We need the output gear for the powered joints of a walking exoskeleton, 400 a year, from a shop without gear-cutting machines. It meshes at 90° with an 11-tooth straight bevel pinion (module 2.5, 20°, profile shift +0.4, 15 mm face) at 36:11, the pinion's axis lying 24.5 mm above the seat, and it passes 126 N m at peak, both ways, in grease. From the joint axis and that seat, it stands on a shim ring of 50 mm bore and is fixed to a hub with a 16 mm post, four M6 threads at ±60° and ±120° and two 5 mm pins at 0° and 180°, all on a 38 mm circle; a fixed lip rises 2.5 mm from 36 mm radius outward, the lid leaves 46 mm radius, and the pinion's bearing boss reaches down to 13 mm above the seat within 29 mm radius.

The pinion and the ratio fix 36 teeth. The mean tooth force is 126/0.0378 = 3.3 kN, and I estimate 1,500 MPa on the flanks, so the steel is 16MnCr5, case-hardened.

The blank is turned. Each tooth gap is then ball-milled, tapering straight toward the apex, and the teeth are polished in the barrel. Roots are rounded at 0.75 mm at the heel, shrinking with the gap to 0.51 mm at the toe, which a 1 mm ball cutter can reach. A profile shift of −0.4 answers the pinion's +0.4.

The middle is sunk to a 5 mm web, so the pinion's bearing boss dips inside the ring of teeth with 8 mm below it. The back steps up 4 mm outside the seat to clear the fixed lip. Over the tips the wheel is 91 mm across.

A 16 mm bore centres it on the post. Four countersunk M6 screws clamp it flush. The pin holes are 5.1 mm, so the pins take load only if the joint slips: 3.3 kN each, 133 MPa on the web.

CAD program (build123d, mm):

```python
"""Bevel wheel, drawn with the gears' apex at the origin: on the joint axis, 24.5 mm above the seat, with the teeth facing +Z.
The constants that end in _Z are heights above a plane 11.5 mm below the seat."""

import math
from collections import namedtuple
from functools import cache
from build123d import *

RING_W = 13
RING_Z = -2
HUB_FLANGE_D = 57
PILOT_D = 16
HUB_PCD = 38
CLOCK_D = 5
MODULE, PINION_TEETH, WHEEL_TEETH, FACE_W = 2.5, 11, 36, 15  # straight bevel pair, 1500 MPa on its flanks at the peak torque
PRESSURE_ANGLE, SHIFT, BACKLASH, ROOT_R, AXIS_Z = 20, 0.4, 0.16, 0.75, 36
WHEEL_SHIM = (50, 62, 0.5)
WHEEL_BACK_Z, WHEEL_WEB_Z, WHEEL_RECESS_D, WHEEL_BACK_D = 15.5, 16.5, 53, 70
SEAT_Z = RING_Z + RING_W
WHEEL_Z = SEAT_Z + WHEEL_SHIM[2]
CLEARANCE = {3: 3.4, 4: 4.5, 5: 5.5, 6: 6.6}
LEAD_IN = 0.5
DOWN = (0, 0, -1)


def sin(degrees):
    return math.sin(math.radians(degrees))


def cos(degrees):
    return math.cos(math.radians(degrees))


def tan(degrees):
    return math.tan(math.radians(degrees))


def circle_of(pcd, count, start=0):
    return [(pcd / 2 * cos(start + 360 * k / count), pcd / 2 * sin(start + 360 * k / count)) for k in range(count)]


def turned(profile):
    """A solid of revolution about Z through (radius, z) points."""
    return Solid.revolve(Face(Wire.make_polygon([(r, 0, z) for r, z in profile])), 360, Axis.Z)


Bore = namedtuple("Bore", "at way d depth through thread thread_depth sink reamed", defaults=(True, 0, 0, 0, False))


def clear(at, way, m, depth, sunk=False):
    """A clearance hole for a screw; the countersink takes an ISO 10642 head."""
    return Bore(at, way, CLEARANCE[m], depth, sink=2.24 * m * sunk)


def drill(holes):
    """Takes the holes out of the part that is being built."""
    tools = []
    for hole in holes:
        r, mouth = hole.d / 2, (hole.thread or hole.d) / 2
        side = [(hole.sink / 2, -0.01), (hole.sink / 2, 0), (mouth, hole.sink / 2 - mouth)] if hole.sink else [(mouth, -0.01)]
        if hole.through:
            side += [(mouth, hole.depth + 0.01), (0, hole.depth + 0.01)]
        else:
            side += [(mouth, hole.thread_depth), (r, hole.thread_depth)] * bool(hole.thread)
            side += [(r, hole.depth), (0, hole.depth + r / tan(59))]
        tools.append(Plane(hole.at, z_dir=hole.way).location * turned([(0, -0.01), *side]))
    add(tools, mode=Mode.SUBTRACT)


CLOCK_PINS = circle_of(HUB_PCD, 2)
WHEEL_SCREWS = circle_of(HUB_PCD, 2, 60) + circle_of(HUB_PCD, 2, 120)
Bevel = namedtuple("Bevel", "teeth cone shift")
PINION = Bevel(PINION_TEETH, math.degrees(math.atan2(PINION_TEETH, WHEEL_TEETH)), SHIFT)
WHEEL = Bevel(WHEEL_TEETH, 90 - PINION.cone, -SHIFT)
CONE_L = MODULE * math.hypot(PINION_TEETH, WHEEL_TEETH) / 2
TOE = 1 - FACE_W / CONE_L


def tooth_heights(gear):
    """Root and tip above the pitch cone, at the heel."""
    return MODULE * (gear.shift - 1.25), MODULE * (gear.shift + 1)


def on_back_cone(gear, height, scale=1):
    """Radius and z of a point on the heel's back cone, drawn toward the apex by scale."""
    return scale * (CONE_L * sin(gear.cone) + height * cos(gear.cone)), scale * (height * sin(gear.cone) - CONE_L * cos(gear.cone))


def flank_point(gear, height):
    """A point of the involute flank at the heel, for the gap that lies on +X."""
    pitch_r = CONE_L * tan(gear.cone)
    base_r = pitch_r * cos(PRESSURE_ANGLE)
    involute = lambda r: math.sqrt(max((r / base_r) ** 2 - 1, 0)) - math.acos(min(base_r / r, 1))
    gap = MODULE * (math.pi / 2 - 2 * gear.shift * tan(PRESSURE_ANGLE)) + BACKLASH / 2
    angle = (gap / 2 / pitch_r + involute(pitch_r + height) - involute(pitch_r)) / cos(gear.cone)
    r, z = on_back_cone(gear, height)
    return Vector(r * math.cos(angle), r * math.sin(angle), z)


def gap_section(gear):
    """A tooth gap at the heel, square to the pitch cone, with its root rounded."""
    root, tip = tooth_heights(gear)
    axis = Vector(sin(gear.cone), 0, -cos(gear.cone))
    flank = [flank_point(gear, root + (tip + 0.9 - root) * k / 7) for k in range(8)]
    left = [p * (CONE_L / p.dot(axis)) for p in flank]
    right = [Vector(p.X, -p.Y, p.Z) for p in left]
    section = Face(Wire([Edge.make_spline(left), Edge.make_line(left[-1], right[-1]), Edge.make_spline(right[::-1]), Edge.make_line(right[0], left[0])]))
    return section.fillet_2d(ROOT_R, section.vertices().sort_by_distance((left[0] + right[0]) / 2)[:2])


def tooth_gaps(gear):
    """Every gap is ruled toward the apex from one section."""
    section = gap_section(gear).outer_wire()
    ends = [scale(section, by, about=(0, 0, 0), mode=Mode.PRIVATE).wire() for by in (TOE - 0.03, 1.03)]
    gap = Solid.make_loft(ends, ruled=True)
    return [gap.rotate(Axis.Z, 360 * k / gear.teeth) for k in range(gear.teeth)]


def tooth_rim(gear, under):
    """The blank's outline round the teeth: from under the root at the toe, over the tips, to under it at the heel."""
    root, tip = tooth_heights(gear)
    return [on_back_cone(gear, root - under, TOE), on_back_cone(gear, tip, TOE), on_back_cone(gear, tip), on_back_cone(gear, root - under)]


WHEEL_RIM = tooth_rim(WHEEL, 1)
WHEEL_SEAT, WHEEL_BACK, WHEEL_WEB = WHEEL_Z - AXIS_Z, WHEEL_BACK_Z - AXIS_Z, WHEEL_WEB_Z - AXIS_Z
WHEEL_FACE = [(WHEEL_RECESS_D / 2, WHEEL_WEB), *WHEEL_RIM]
WHEEL_REAR = [(WHEEL_RIM[-1][0], WHEEL_BACK), (WHEEL_BACK_D / 2, WHEEL_BACK), (HUB_FLANGE_D / 2, WHEEL_SEAT)]
WHEEL_HOLES = [*[clear((*p, WHEEL_WEB), DOWN, 6, WHEEL_WEB - WHEEL_SEAT, sunk=True) for p in WHEEL_SCREWS],
               *[Bore((*p, WHEEL_WEB), DOWN, CLOCK_D + 0.1, WHEEL_WEB - WHEEL_SEAT) for p in CLOCK_PINS]]


@cache
def make_bevel_wheel():
    with BuildPart() as wheel:
        bore = PILOT_D / 2
        add(turned([(bore, WHEEL_WEB), *WHEEL_FACE, *WHEEL_REAR, (bore + LEAD_IN, WHEEL_SEAT), (bore, WHEEL_SEAT + LEAD_IN)]))
        add([gap.rotate(Axis.Z, -90) for gap in tooth_gaps(WHEEL)], mode=Mode.SUBTRACT)
        drill(WHEEL_HOLES)
    return wheel.part


result = make_bevel_wheel()
```
